This piece carries the lead screw of a small hoist and stops the hoist's travel at both ends. Needed: two a year.

Datum: the front face of a 14.5 mm upright plate, x forward, y = 0 at its middle. That plate has holes for three M8 screws at one height, y = -30, 0 and 30. The 20 mm screw stands upright at x = 92.5. Its bearing block comes from below: 75 mm square, with a spigot of 62.7 mm diameter and 3 mm length, and four M8 screws on a 56.5 mm square that reach 15 mm past its face.

The moving frame surrounds the piece with a window 110 mm wide. The window's upper and lower edges, at x = 37, must meet rubber buffers with M6 studs 8 mm long. The drive pulls down with 1400 N, 2400 N at peak.

It is a short bracket with its load 92.5 mm from the wall. At peak that is 222 N m, or 37 MPa in a section 90 x 20 mm. So a plain S235 flat bar will do, sawn a little over length, milled square at its rear end to 135 mm, bored, tapped and blackened. The rear end sets the screw upright: 0.2 mm out of square over its 20 mm height would lean the screw by 1 mm in 100 mm. Its 90 mm width leaves 10 mm on each side in the window.

A recess of 63 mm, 3.5 mm deep, takes the bearing block's spigot from below, and a 24 mm hole lets the screw through. Four M8 threads go right through for the block. One M6 hole at x = 37 serves both buffers, since two 8 mm studs fit into 20 mm.

Three M8 threads in the rear end hold it to the wall. They sit only 10 mm above the lower edge, so each takes about 7.4 kN at peak. They must be tightened to full torque.

The part in FreeCAD (millimetres):

```python
"""Screw support.

The zones are placed in the whole machine, the station, where the wall's front face lies at x = -777.5 and the screw at y = -300.
The finished solid has its origin in the bar's middle, z up and +x toward the wall: the brief's x is 67.5 less the solid's x.
"""

import math
import FreeCAD as App
import Part
from FreeCAD import Vector

PITCH = {3: 0.5, 4: 0.7, 5: 0.8, 6: 1, 8: 1.25, 10: 1.5, 12: 1.75}  # ISO 261, coarse
LEAD_IN = 0.5
UP, DOWN = Vector(0, 0, 1), Vector(0, 0, -1)


def about(middle, size):
    return middle - size / 2, middle + size / 2


def run(start, size):
    return start, start + size


def square(centre, side):
    return [centre + Vector(x, y, 0) for x in about(0, side) for y in about(0, side)]


class Zone:
    """The room that a piece takes in the station. The piece's own origin is the middle of it."""

    def __init__(self, xs, ys, zs):
        self.xs, self.ys, self.zs = sorted(xs), sorted(ys), sorted(zs)
        (self.x0, self.x1), (self.y0, self.y1), (self.z0, self.z1) = self.xs, self.ys, self.zs
        self.x, self.y, self.z = sum(xs) / 2, sum(ys) / 2, sum(zs) / 2
        self.size = self.dx, self.dy, self.dz = self.x1 - self.x0, self.y1 - self.y0, self.z1 - self.z0


class Screws:
    """A set of cap screws. Their seats lie on the tapped face; sunk is the counterbore's depth."""

    def __init__(self, d, length, seats, through, sunk=0):
        self.d, self.length, self.seats, self.through, self.sunk = d, length, seats, through, sunk
        self.grip = through - sunk
        self.bite = length - self.grip


PAD_T = 15
SKIM = 0.5  # ground off the wall plate and the moving frame's plate after welding, so that they are flat
SEAT_T = PAD_T - SKIM
GUIDE_H = 30
PROFILE_BORE = 63
TIE_SQUARE = 56.5
BEARING_BLOCK_H = 40
BLOCK_SPIGOT = 3
SCREW_D = 20
BUFFER_STUD = 6
HOIST_X, HOIST_Y = -870, -300
CARRIAGE = Zone(run(-822, SEAT_T), about(HOIST_Y, 240), (1171, 1513))
HOIST_PLATE = Zone(run(CARRIAGE.x1 + GUIDE_H, SEAT_T), CARRIAGE.ys, (1080, 1385))
SCREW_SUPPORT = Zone(run(HOIST_PLATE.x0, -135), about(HOIST_Y, 90), (1220, 1240))
SUPPORT_SCREWS = Screws(8, 30, [Vector(HOIST_PLATE.x0, y, SCREW_SUPPORT.z) for y in (HOIST_Y - 30, HOIST_Y, HOIST_Y + 30)], HOIST_PLATE.dx)
HOIST_BUFFER = Vector(CARRIAGE.x, HOIST_Y, SCREW_SUPPORT.z1)
HOIST_DRIVE = Vector(HOIST_X, HOIST_Y, SCREW_SUPPORT.z0)
BLOCK_SCREWS = Screws(8, 30, square(HOIST_DRIVE, TIE_SQUARE), BEARING_BLOCK_H, 25)


def bore(shape, seats, into, d, depth, lead_in=0):
    """Plain holes into the faces at seats."""
    for seat in seats:
        shape = shape.cut(Part.makeCylinder(d / 2, depth, seat, into))
        if lead_in:
            shape = shape.cut(Part.makeCone(d / 2 + lead_in, d / 2, lead_in, seat, into))
    return shape


def blind_thread(shape, seats, into, d, depth):
    """Tapped holes; the core hole runs on for three pitches."""
    core, end = round(d - PITCH[d] + 0.01, 1), depth + 3 * PITCH[d]
    shape = bore(shape, seats, into, d, depth)
    return bore(shape, seats, into, core, end)


def tapped(shape, screws, into):
    return blind_thread(shape, screws.seats, into, screws.d, math.ceil(screws.bite + 1.5 * PITCH[screws.d]))


piece = Part.makeBox(*SCREW_SUPPORT.size, Vector(SCREW_SUPPORT.x0, SCREW_SUPPORT.y0, SCREW_SUPPORT.z0))
piece = bore(piece, [HOIST_DRIVE], UP, SCREW_D + 4, SCREW_SUPPORT.dz)
piece = bore(piece, [HOIST_DRIVE], UP, PROFILE_BORE, BLOCK_SPIGOT + 0.5, LEAD_IN)
piece = bore(piece, [HOIST_BUFFER], DOWN, BUFFER_STUD, SCREW_SUPPORT.dz)
piece = bore(piece, BLOCK_SCREWS.seats, UP, BLOCK_SCREWS.d, SCREW_SUPPORT.dz)
piece = tapped(piece, SUPPORT_SCREWS, Vector(-1, 0, 0))

result = piece.translated(Vector(-SCREW_SUPPORT.x, -SCREW_SUPPORT.y, -SCREW_SUPPORT.z))
Part.show(result)
```
